- Outboard half of a drone arm's hinge. It swings level through 109 degrees by hand and locks open.
- Datum: arm axis at the hinge's middle; x outboard, y toward the pin, z up.
- Inboard half: a tongue 24 mm high over its bushes, front at x = 12, lock-side end at y = −19, radius 8 round a vertical pin at (4, 25). Its sleeve's end at x = −12 is the open stop; a heel 11 mm from the pin is the folded stop.
- Pin: 12 mm head from z = 12 up, 8 mm shank below, with 16 mm disc springs underneath.
- Lock pin: 8 mm, 13 long, along y at x = −4.5, nose at y = −13.5, travel 6; 5 mm stem, 7.5 mm spring, knob seated at y = −39.5.
- Arm tube: 35 mm, from x = 18 out.
- Loom plug, 16 × 8, passes through.
- 150 N lift, 398 mm out; 5 N m about z.
- Wet; 1,800 a year.

Lift brings 150 N × 0.394 m = 59 N m to the pin. A fork suits that: its cheeks are 34 mm apart at their middles, so each takes about 1.7 kN, the upper one in push and the lower one in pull.

It is milled from 6061-T6, because the pin's two holes must be in line and the lock must meet its catch. The cheeks are about 10 mm thick with a 24.2 mm gap. The upper hole is 12 mm for the pin's head, the lower 8 mm.

On the lock's side the cheeks join in a solid bridge 19 mm deep. It guides the lock pin and leaves a 1.5 mm floor for the spring.

The tube seat is 35.1 mm and 35 mm deep, for bonding, with an M4 peg screw in a rib on top and a cross bolt through two side flats. The loom's window is 20 × 15 mm, rounded R2 at both mouths so that folding doesn't chafe the leads.

The model, in build123d:

```python
"""Outer hinge."""

import math
from dataclasses import dataclass
from build123d import *

TAP_DRILL = {3: 2.5, 4: 3.3, 5: 4.2, 6: 5}
GLUE_PLAY = 0.1
LEAD_IN = 0.5
TUBE_D = 35
HINGE_END, HINGE_FLOOR, HINGE_BACK, HINGE_FRONT = 53, 18, -12, 16
SLEEVE_D, SLEEVE_FLAT, RIB_W = 40, 19.3, 9
CHEEK_Z, FORK_Z, FORK_PLAY, FORK_CORNER = 22, 12, 0.2, 3.2
PIN_AT, LUG_R, LUG_PLAY, HEEL_L = (4, 25), 8, 0.1, 11
WINDOW_W, WINDOW_H, WINDOW_R, WINDOW_EDGE = 20, 15, 5.5, 2  # the loom's way
PEG_X, BOLT_X = 28, 47
PIN_D = 8
PIN_HEAD = 12
LOCK_X, LOCK_TIP, LOCK_LUG, LOCK_FLANK = -4.5, -39.5, 3, -55  # the last is the way the flank beside the lock faces
BRIDGE_Y, LOCK_D, LOCK_NOSE, LOCK_L, LOCK_TRAVEL, LOCK_WALL = -20.5, 8, -13.5, 13, 6, 1.5
LOCK_STEM = 5
UP = (Align.CENTER, Align.CENTER, Align.MIN)


def sin(degrees):
    return math.sin(math.radians(degrees))


def cos(degrees):
    return math.cos(math.radians(degrees))


def tan(degrees):
    return math.tan(math.radians(degrees))


def polar(r, angle, across=0):
    return (r * cos(angle) - across * sin(angle), r * sin(angle) + across * cos(angle))


@dataclass
class Bore:
    """A drilled hole. With tap, d is the thread and tap its depth."""

    at: tuple
    along: tuple
    d: float
    depth: float
    tap: float = 0
    ream: bool = False
    lead_in: float = 0


def drill(bores):
    for bore in bores:
        with Locations(Plane(bore.at, z_dir=bore.along).offset(-0.5)):
            Cylinder((TAP_DRILL[bore.d] if bore.tap else bore.d) / 2, bore.depth + 0.5, align=UP, mode=Mode.SUBTRACT)
            if bore.tap:
                Cylinder(bore.d / 2, bore.tap + 0.5, align=UP, mode=Mode.SUBTRACT)
            if bore.lead_in:
                Cone(bore.d / 2 + bore.lead_in + 0.5, bore.d / 2 - 0.5, bore.lead_in + 1, align=UP, mode=Mode.SUBTRACT)


def profile(points, plane=Plane.XZ, radius=0):
    """A closed outline, with its corners rounded if a radius is given."""
    with BuildSketch(plane) as sketch:
        with BuildLine():
            Polyline(*points, close=True)
        make_face()
        if radius:
            fillet(sketch.vertices(), radius)
    return sketch.sketch


def both_sides(half):
    return half + [(-x, z) for x, z in reversed(half)]


def sleeve_section(x):
    """Round, with a flat rib on top and a narrow flat on each side."""
    r, corner = SLEEVE_D / 2, Vector(RIB_W / 2, CHEEK_Z)
    touch = polar(r, math.degrees(math.atan2(corner.Y, corner.X) - math.acos(r / corner.length)))
    with BuildSketch(Plane.YZ.offset(x)) as section:
        Circle(r)
        Polygon(*both_sides([touch, (corner.X, corner.Y)]), align=None)
        Rectangle(2 * SLEEVE_FLAT, 3 * CHEEK_Z, mode=Mode.INTERSECT)
    return section.sketch


def window():
    return profile(both_sides([(WINDOW_W / 2, -WINDOW_H / 2), (WINDOW_W / 2, WINDOW_H / 2)]), Plane.YZ, WINDOW_R)


def sleeve_room(side):
    """The tube's seat with its lead-in, the hole for the peg screw, and the loom's window, rounded at both mouths."""
    drill([
        Bore((side * HINGE_END, 0, 0), (-side, 0, 0), TUBE_D + GLUE_PLAY, HINGE_END - HINGE_FLOOR, lead_in=LEAD_IN),
        Bore((side * PEG_X, 0, CHEEK_Z), (0, 0, -1), 4, 9, tap=7),
    ])
    extrude(window(), amount=HINGE_FLOOR + 1, both=True, mode=Mode.SUBTRACT)
    fillet(edges(Select.NEW), WINDOW_EDGE)


def lug(angle):
    return (PIN_AT[0] + LUG_R * cos(angle), PIN_AT[1] + LUG_R * sin(angle))


TONGUE_FRONT = PIN_AT[0] + LUG_R
FORK_FLOOR = TONGUE_FRONT + LUG_PLAY
BOLT_BORES = [Bore((BOLT_X, SLEEVE_FLAT, 0), (0, -1, 0), 4.2, SLEEVE_D + 2)]
HEEL_Y, LOCK_FLOOR = PIN_AT[1] + HEEL_L, LOCK_TIP + LOCK_WALL
LOCK_BORES = [  # the pin's guide, the spring's seat and the stem's hole
    Bore((LOCK_X, BRIDGE_Y, 0), (0, -1, 0), d, BRIDGE_Y - end)
    for d, end in ((LOCK_D, LOCK_NOSE - LOCK_L - LOCK_TRAVEL - 1), (LOCK_D - 0.2, LOCK_FLOOR), (LOCK_STEM + 0.2, LOCK_TIP - 1))
]


def fork_room():
    """Between the cheeks: open beside the hinge pin, bridged beside the lock."""
    return profile([(BRIDGE_Y, -FORK_Z), (HINGE_END, -FORK_Z), (HINGE_END, FORK_Z + FORK_PLAY), (BRIDGE_Y, FORK_Z + FORK_PLAY)], Plane.YZ.offset(FORK_FLOOR), FORK_CORNER)


heel, shoulder = Vector(FORK_FLOOR, HEEL_Y) - Vector(PIN_AT), lug(150)
touch = lug(math.degrees(math.atan2(heel.Y, heel.X) + math.acos(LUG_R / heel.length)))
with BuildPart() as hinge:
    with BuildSketch() as cheek:
        with BuildLine():
            ThreePointArc(touch, lug(130), shoulder)
            Polyline(
                shoulder, (HINGE_BACK, shoulder[1] + (shoulder[0] - HINGE_BACK) / tan(150)), (HINGE_BACK, LOCK_TIP), (LOCK_LUG, LOCK_TIP),
                (HINGE_FRONT, LOCK_TIP - (HINGE_FRONT - LOCK_LUG) / tan(LOCK_FLANK)), (HINGE_FRONT, HEEL_Y), (FORK_FLOOR, HEEL_Y), touch,
            )
        make_face()
        fillet(cheek.vertices().group_by(Axis.Y)[0], 3)
    extrude(amount=CHEEK_Z, both=True)
    extrude(fork_room(), amount=HINGE_END, dir=(-1, 0, 0), mode=Mode.SUBTRACT)
    extrude(sleeve_section(HINGE_FRONT), amount=HINGE_END - HINGE_FRONT, dir=(1, 0, 0))
    sleeve_room(1)
    drill([Bore((*PIN_AT, CHEEK_Z), (0, 0, -1), PIN_HEAD, CHEEK_Z, lead_in=0.3), Bore((*PIN_AT, 0), (0, 0, -1), PIN_D, CHEEK_Z + 1), *LOCK_BORES, *BOLT_BORES])

result = hinge.part
```
